- A plastic hose guide plugs the front opening of a welding robot's hollow forearm. This piece seals the guide's collar against the casting, to keep dust off the motors inside.
- Datum: the hose axis, where it crosses the casting's front face.
- The casting's hole is 82 mm, unmachined. The face round it is unmachined too: it falls back by 3 mm per 100 mm, both above and below the axis.
- The guide's body is 80.4 mm and passes through the hole. Its collar is 94 mm, and the collar's flat rear stands 5 mm in front of the datum, held there by a set screw.
- Neither side moves in use. Spatter is caught by the collar.
- 400 a year.

The gap isn't even. It is 5 mm at the height of the axis, but at the collar's top and bottom, 47 mm away, the face has fallen back by 1.4 mm and the gap is 6.4 mm. A thin gasket would seal the sides and leave the top and bottom open.

So the foam is 8 mm thick. It is squeezed by 3 mm where the gap is least and still by 1.6 mm where it is greatest, which is 38 and 20 per cent. That leaves something for the roughness of the cast skin as well.

The ring takes its diameters from the guide: 80.4 mm inside, so the body centres it, and 94 mm outside, flush with the collar. It covers the slit round the body and rests on 6 mm of casting. Closed-cell foam keeps water out of its own thickness, and a steel-rule die cuts the plain ring.

CAD program (build123d, mm):

```python
"""Guide gasket."""

from build123d import *

GUIDE_SEAT = 82
GUIDE, GUIDE_COLLAR, GUIDE_GASKET = GUIDE_SEAT - 1.6, GUIDE_SEAT + 12, 8  # the gasket is thick, for it lies on a drafted cast face


def holes_at(places, d):
    with Locations(*[(p.position.X, p.position.Y) for p in places]):
        Circle(d / 2, mode=Mode.SUBTRACT)


with BuildPart() as gasket:
    with BuildSketch():
        Circle(GUIDE_COLLAR / 2)
        holes_at([Location()], GUIDE)
    extrude(amount=GUIDE_GASKET)

result = gasket.part
```
